The upper arm of a robot is an aluminium tube with a joint at each end. Design the end piece that connects tube and joint, for 200 a year. The datum is the face where it meets the joint's housing.

- Housing: a bore 104 mm across and 17 deep, in a 120 mm neck. Twelve M5 screws come in radially, 8 mm from the face. A hole for a 3 mm pin lies at radius 56, midway between two of the screws.
- Tube: 90 mm outside, starting 18.8 mm from the face. Its end is bored to 85 mm for 25 mm, and has two holes for 4 mm pins, 12 mm in, square to the housing's pin.
- The twist between the arm's two ends must be set at assembly and never creep.
- Leads run through the middle.
- Bending: up to 204 N m.
- The outside is in full view.

This is a round adapter, turned from thick 6061 tube: a spigot at one end, a plug at the other, a cone between.

The spigot is 16 mm long, with a 9 mm wall that gives the M5 threads their depth. A 120 mm ring meets the housing flush, and a cone brings it down to the tube's 90 mm. The housing's 3 mm pin is pressed into a blind hole 4 mm deep, from which the 8 mm pin stands 4 mm proud. At its radius of 56 mm the cone's surface is only 13 mm from the face, so a hole as deep as the tube's shoulder, 18.8 mm, would break out in full view.

The plug is 84.9 mm across and 24 mm long, which leaves 0.1 mm on the diameter for adhesive. Bonding avoids weld heat, which would soften and warp the thin tube. 204 N m puts about 1.5 MPa on the bond line. Two 4 mm pins through tube and plug fix the twist while the adhesive cures, and back it up later.

The plug's wall is 3.5 mm: 204 N m on 17,500 mm³ is 12 MPa. The bore narrows smoothly from 86 to 78 mm, so the leads meet no step inside the collar. Only the two 4 mm pins stand out in it: they are 8 mm long in 6 mm of wall, so each end shows by 2 mm, well clear of leads that run through the middle.

The part in build123d (millimetres):

```python
"""Upper arm collar."""

from build123d import *

LEAD_IN = 0.5
SLIP = 0.05  # off the diameter of a spigot
PIN_FIT = 0.02  # a hole for a ground pin is so much under size to hold it, or over size to let it slide
BOND = 0.1  # on the diameter of a bonded seat
BOARD_T = 1.6


class Joint:
    """What both joint sizes share. z is the axis, the output points to -z and the side port to +x."""

    slant = 18  # of the seam under the cap
    seam_gap, flange_ring, slide_ring_t = 1.2, 2.8, 1
    band_t, band_stretch = 2.5, 0.02
    cap_wall, cap_draft, cap_floor, cap_counterbore = 2.5, 1, 3, 6.2
    gasket_t, gasket_gap = 2, 1.35  # closed-cell foam, squeezed by a third
    dowel_d, dowel_l = 3, 8
    post_angles, shield_screw_angles = (60, 180, 300), (90, 270)
    bearing_w, spring_h, shield_t, shield_hub = 7, 0.8, 4, 9
    upper_post, cap_post, flexure_t, encoder_h, ring_h, head_h = 10, 5, 1, 7, 3, 3
    hub_wall, tube_wall, brake_hub_l, disc_t = 3, 1, 10, 3
    tube_gap, tube_lead_in, tube_lead_angle = 2, 0.45, 20  # under the flexure plate, and off the radius at the tube's ends
    # with the cap off, a finger reaches under the board where the rim is low, from 90 to 270 degrees
    port_data_angle, port_bus_angle, lever_angle, brake_lead_angle, motor_angle = 90, 135, 160, 205, 240
    tube_bus_angle, tube_data_angle, encoder_lead_angle = 0, -42, 85  # on top of the board

    def __init__(self):
        self.out = -self.face + self.seam_gap + self.flange_ring
        self.dowel_r = (self.seam_d + self.spigot_d) / 4
        self.reducer_z = self.face + self.reducer_screw + 1
        self.shoulder_z = self.reducer_z + self.reducer_flange
        self.cam_z = self.web_z - 2 - self.cam_l
        self.brake_z = self.shield_z + self.shield_hub
        self.bearing_levels = (self.web_z, self.brake_z - self.bearing_w)
        self.board_z = self.shield_z + self.shield_t + self.lower_post
        self.ring_z = self.board_z - self.head_h - 1 - self.ring_h
        self.flexure_z = self.board_z + BOARD_T + self.upper_post
        self.boss_z = self.flexure_z + self.flexure_t + self.cap_post
        self.flange_floor = self.face + 2 - self.flange_t
        self.tube_z, self.tube_bore = self.flange_floor + BUSH_L, self.tube_d - 2 * self.tube_wall
        self.tube_top = self.flexure_z - self.tube_gap
        self.set_screw_z = self.flexure_z - self.encoder_h + 2.2


class Large(Joint):
    """Base, shoulder and elbow: strain wave gear size 25."""

    name = "Large"
    barrel_d, seam_d, face, taper, port = 126, 120, -66, 20, 86
    seam_z, cap_d, cap_top, cap_edge = 46, 128, 100, (17, 18)
    spigot_d, spigot_l, spigot_bore, port_screw, port_screws, port_screw_l = 104, 16, 86, 5, 12, 16
    # the inside
    mouth_d, room_d, core_d, core_x, sleeve_d = 111, 116, 99, 40, 112
    reducer_d, reducer_flange, reducer_pilot, reducer_pilot_l = 110, 22, 86, 14
    reducer_pcd, reducer_screw, reducer_screws, reducer_screw_l = 101, 4, 12, 30
    output_d, output_pilot, output_pcd, output_screw, output_screws, output_screw_l = 86, 40, 62, 6, 8, 20
    cup_d, cam_l, flange_t = 64, 12, 9
    web_z, web_top, bearing = -22, -12, (25, 37)
    stator_d, stator_bore, stack_z, stack_l, end_turns = 100, 64, -5, 22, 5
    shield_z, register_l, notch_x, notch_w = 26, 3, 40, 44
    brake_d, brake_h, brake_pcd, brake_screw_l = 76, 19, 66, 25
    shaft_bore, magnet_seat, tube_d, seal_d, seal_w = 20, 28.5, 18, 26, 4
    post_r, lower_post, board_d = 54, 36, 117
    ring_d, encoder_d, encoder_screws = 40, 42, 34
    socket, socket_r, bus_r, data_r, motor_lead_d = (28, 11, 26), 46, 42, 50, 5
    pin_pitch, pin_rows, pin_hole = 7.49, (-1.59, 1.59), 1.78  # Molex Sabre


BUSH_L = 4
LARGE = Large()
UPPER_TUBE_D, UPPER_TUBE_BORE, UPPER_CONE = 90, 84, 16
PLUG_L, PLUG_STEP, PLUG_WALL, PLUG_PIN = 24, 1, 3.5, (4, 8)  # bonded and pinned plugs of the collars
DOWN = (Align.CENTER, Align.CENTER, Align.MAX)


def half_section(outline):
    """The sketch that a round piece is revolved from: (radius, z) corners, with a chamfer as third number."""
    points = []
    for before, (r, z, *edge), after in zip(outline[-1:] + outline, outline, outline[1:] + outline[:1]):
        corner = Vector(r, z)
        points += [corner + (Vector(*to[:2]) - corner).normalized() * edge[0] for to in (before, after)] if edge else [corner]
    with BuildSketch(Plane.XZ) as section:
        Polygon(*points, align=None)
    return section.sketch


def radial(r, z, angles):
    """Places round a cylinder whose z axes point outward."""
    return [Rot(0, 0, angle) * Pos(r, 0, z) * Rot(0, 90, 0) for angle in angles]


def from_below(points):
    return [Pos(*point) * Rot(180, 0, 0) for point in points]


def drilled(places, d, depth):
    with Locations(*places), Locations((0, 0, LEAD_IN)):
        Cylinder(d / 2, depth + LEAD_IN, align=DOWN, mode=Mode.SUBTRACT)


def port_screw_places(j, d):
    return radial(d / 2, -j.spigot_l / 2, [(k + 0.5) * 360 / j.port_screws for k in range(j.port_screws)])


def spigot_side(j, z=0):
    """Half section of a spigot and the ring behind it, from the inside outward."""
    r = (j.spigot_d - SLIP) / 2
    return [(j.spigot_bore / 2, z - j.spigot_l, LEAD_IN), (r, z - j.spigot_l, 0.8), (r, z), (j.seam_d / 2, z), (j.seam_d / 2, z + j.flange_ring)]


def spigot_holes(j, seat, outside, bore):
    drilled([seat * place for place in port_screw_places(j, outside)], j.port_screw, (outside - bore) / 2 + 1)


def plug_pin_places(d, z):
    """Two pins square to the port's dowel: they clock a collar in its tube, and back up the bond."""
    return radial(d / 2, z, (90, 270))


j = LARGE
tube_d = UPPER_TUBE_D
tube_bore = UPPER_TUBE_BORE
cone = UPPER_CONE

shoulder, plug = j.flange_ring + cone, (tube_bore + PLUG_STEP - BOND) / 2
bore, waist = plug - PLUG_WALL, min(plug - PLUG_WALL, j.spigot_bore / 2)
inside = [(bore, shoulder), (waist, j.flange_ring)] if bore > waist else [(bore, shoulder / 2), (j.spigot_bore / 2, 0)]
outline = [*spigot_side(j), (j.seam_d / 2, shoulder - cone / 2), (tube_d / 2, shoulder), (plug, shoulder), (plug, shoulder + PLUG_L, 0.8), (bore, shoulder + PLUG_L, LEAD_IN), *inside]
with BuildPart() as part:
    revolve(half_section(outline), Axis.Z)
    spigot_holes(j, Location(), j.spigot_d, j.spigot_bore)
    drilled(from_below([(j.dowel_r, 0, 0)]), j.dowel_d - PIN_FIT, j.dowel_l / 2)  # blind, so that it doesn't break out of the cone
    drilled(plug_pin_places(2 * plug, shoulder + PLUG_L / 2), PLUG_PIN[0] - PIN_FIT, PLUG_WALL + 1)

result = part.part
```
